Two small air slides in the machine each need an upright support, 24 a year in all. One slide hands over plastic heads one by one; the other sweeps finished cells off a belt.

The datum is the top of a 15 mm foot plate. Two 6 mm pins, 46 mm apart, stand 9 mm out of it. Midway between them, two holes for M8 screws from below are 20 mm apart on the same line. The slide's centre line is horizontal, 132 mm up, and parallel to the line of pins. Its flat back stands upright, 10 mm to one side of the line of pins. It is 50 mm high and has two M5 threads on that centre line, 40 mm apart and centred over the foot. The slide pushes along its length with 113 N, and up to 136 N at the peak. It must return to the same place each time.

The slide pushes along the line of pins, so the support should be widest in that direction. A plain 6061 block, 60 mm wide, 20 mm thick and 160 mm high, does that.

At 136 N and 132 mm up, the moment is 18 N·m. Over 20 × 60² / 6 = 12,000 mm³ that is 1.5 MPa, still under 2 MPa across the foot's holes, and the block bends by less than 0.01 mm. The slide's back reaches 157 mm up, so the full height of its 50 mm face is supported.

The foot end has two M8 threads, 17 mm deep, and two 6 mm holes for the pins. These are 13 mm deep, so a 9 mm pin never bottoms and lifts the block off its foot. They are reamed together with the foot's holes, since two tight pins allow almost no error in spacing. Two 5.5 mm cross holes take the slide's screws from behind.

CAD program (OpenSCAD, mm):

```openscad
// Separator stand.

$fn = 96;

PITCH = 1.25;     // M8
TAP_DRILL = 6.8;  // M8
CLEAR = 5.5;      // M5
DOWEL_D = 6;
DOWEL = 24;
LEAD_IN = 0.5;  // the chamfer at the mouth of each pin hole
FOOT = [100, 70, 15];
POST_SCREWS = [[-10, 0], [10, 0]];
STAND_DOWELS = [[-23, 0], [23, 0]];
SEPARATOR_Z = 147;
SEPARATOR_STAND = [60, 20, 160];
eps = 0.01;

// Each hole opens at z = 0 and runs along +z.
module hole(d, depth) {
    translate([0, 0, -eps])
        cylinder(d = d, h = depth + eps);
}

// Fitted bore with a lead-in.
module seat(d, depth, lead = LEAD_IN) {
    hole(d, depth);
    translate([0, 0, -eps])
        cylinder(r1 = d / 2 + lead + eps, r2 = d / 2 - lead, h = 2 * lead + eps);
}

// Blind, drilled three pitches deeper than the thread.
module tapped_hole(m, depth) {
    hole(m, depth);
    hole(TAP_DRILL, depth + 3 * PITCH);
}

module post_base(dowels) {
    for (p = POST_SCREWS)
        translate(p) tapped_hole(8, 17);
    for (p = dowels)
        translate(p) seat(DOWEL_D, DOWEL - FOOT[2] + 4);
}

module separator_stand() {
    width = SEPARATOR_STAND[0];
    t = SEPARATOR_STAND[1];
    high = SEPARATOR_STAND[2];

    difference() {
        translate([-width / 2, -t / 2, 0])
            cube([width, t, high]);
        post_base(STAND_DOWELS);
        for (x = [-20, 20])
            translate([x, t / 2, SEPARATOR_Z - FOOT[2]])
                rotate([90, 0, 0])
                    hole(CLEAR, t + eps);
    }
}

separator_stand();
```
